At each end of a transformer's primary winding, something must hold the end turns and keep them away from the secondary. Creepage between the windings has to be at least 10 mm.

The space between the bobbin's flanges is 60.2 mm high. The primary needs 47.5 mm of it and builds up 8.9 mm on a tube of 74.2 x 48 mm with 2 mm corners. Over the tube's 48 mm ends it bows out, to a build of 10.4 mm at their middle. A 0.8 mm fillet runs round the tube's root at each flange. Outside the primary lies a 0.6 mm barrier; the secondary beyond it stops 5 mm short of the flanges.

Three leads in 2 mm sleeves run up out of the primary at one end of the coil. From the coil's centre, they lie at 38.0, 44.9 and 45.7 mm along the tube's long side, and at -17.75, 3.55 and 17.75 mm across. Each goes out through a slot in the flange, under its bay of the terminal block; the other flange has the same slots. Varnish must get in later. We need 20,000 a year.

The height follows from two limits. Creepage runs up this margin, over the barrier's edge and down the secondary's 5 mm, so at least 4.4 mm is needed here. The primary leaves (60.2 - 47.5) / 2 = 6.35 mm. I take 6 mm, which gives 11.6 mm of creepage and 0.7 mm of spare winding length.

It is adhesive aramid tape, wound on the bobbin against the flange to the primary's full build, 8.9 mm at the sides and up to 10.4 mm at the bowed ends, so that the barrier lies flat over both. A 0.8 mm chamfer on the inner edge clears the root fillet.

Where a lead crosses, the tape is parted by a gap 2.6 mm wide, which passes the sleeve. The gap is drawn 6 mm long, centred on the lead, but runs out at the tube or the barrier, so that 4 to 5.6 mm of it lies in the tape, enough for the sleeve to turn toward its exit. The lead's sleeve insulates it there. Both ends use the same ring; at the end without leads, the gaps let varnish in.

The model, in CadQuery:

```python
"""Primary margin. The origin is on the coil's axis, at the middle of the ring's height; the side against the flange is up."""

from math import cos, radians, sin, sqrt
import cadquery as cq

LEG = 22.2
PACK_T, PACKS = 2.6, 27  # five sheets a pack, at a stacking factor of 0.96
STACK = PACKS * PACK_T
BORE_X, BORE_Y = STACK + 0.4, 2 * LEG + 0.4
TUBE_X, TUBE_Y, TUBE_R, ROOT_R = BORE_X + 3.6, BORE_Y + 3.2, 2, 0.8
SLOT_PITCH = 7.1
LEAD_SLOT_W = 2.6
PRIMARY_BUILD, PRIMARY_BOW = 8.9, radians(8)
PRIMARY_MARGIN = 6
PRIMARY_LEADS = [("H1", 0.1, 1), ("H2", 0.75, 3), ("H3", 0.9, 4)]
LEAD_GAP = 6
BAYS = 4
BAY_PITCH = 11.1
BAY_Y = [(k - (BAYS - 1) / 2) * BAY_PITCH for k in range(BAYS)]
LEAD_Y = [(y // SLOT_PITCH + 0.5) * SLOT_PITCH for y in BAY_Y]  # the flange's slot under each bay

# the coil's outline: flat sides, round corners and bowed ends
x, y, r = TUBE_X / 2 - TUBE_R, TUBE_Y / 2 - TUBE_R, TUBE_R + PRIMARY_BUILD
tip_x, tip_y = x + r * cos(PRIMARY_BOW), y + r * sin(PRIMARY_BOW)
mid = (radians(90) + PRIMARY_BOW) / 2
mid_x, mid_y = x + r * cos(mid), y + r * sin(mid)
bow_r = tip_y / sin(PRIMARY_BOW)
bow_x = tip_x - bow_r * cos(PRIMARY_BOW)  # centre of the bow


def lead_exit(share, terminal):
    """Where a lead leaves its layer: on the coil's end, under the flange's slot."""
    lead_y = LEAD_Y[terminal - 1]
    inner, outer = TUBE_X / 2, bow_x + sqrt(bow_r**2 - lead_y**2)
    return inner + share * (outer - inner), lead_y


height = PRIMARY_MARGIN

tape = (
    cq.Workplane("XY")
    .workplane(offset=-height / 2)
    .moveTo(-x, y + r)
    .lineTo(x, y + r)
    .threePointArc((mid_x, mid_y), (tip_x, tip_y))
    .threePointArc((bow_x + bow_r, 0), (tip_x, -tip_y))
    .threePointArc((mid_x, -mid_y), (x, -y - r))
    .lineTo(-x, -y - r)
    .threePointArc((-mid_x, -mid_y), (-tip_x, -tip_y))
    .threePointArc((-bow_x - bow_r, 0), (-tip_x, tip_y))
    .threePointArc((-mid_x, mid_y), (-x, y + r))
    .close()
    .extrude(height)
)
tube = cq.Workplane("XY").box(TUBE_X, TUBE_Y, height).edges("|Z").fillet(TUBE_R)
tape = tape.cut(tube)

# clears the fillet at the flange's root
tape = (
    tape.faces(">Z")
    .edges(cq.selectors.BoxSelector((-TUBE_X / 2 - 1, -TUBE_Y / 2 - 1, 0), (TUBE_X / 2 + 1, TUBE_Y / 2 + 1, height)))
    .chamfer(ROOT_R)
)

gaps = (
    cq.Workplane("XY")
    .pushPoints([lead_exit(*row[1:]) for row in PRIMARY_LEADS])
    .slot2D(LEAD_GAP, LEAD_SLOT_W)
    .extrude(height, both=True)
)

result = tape.cut(gaps)
```
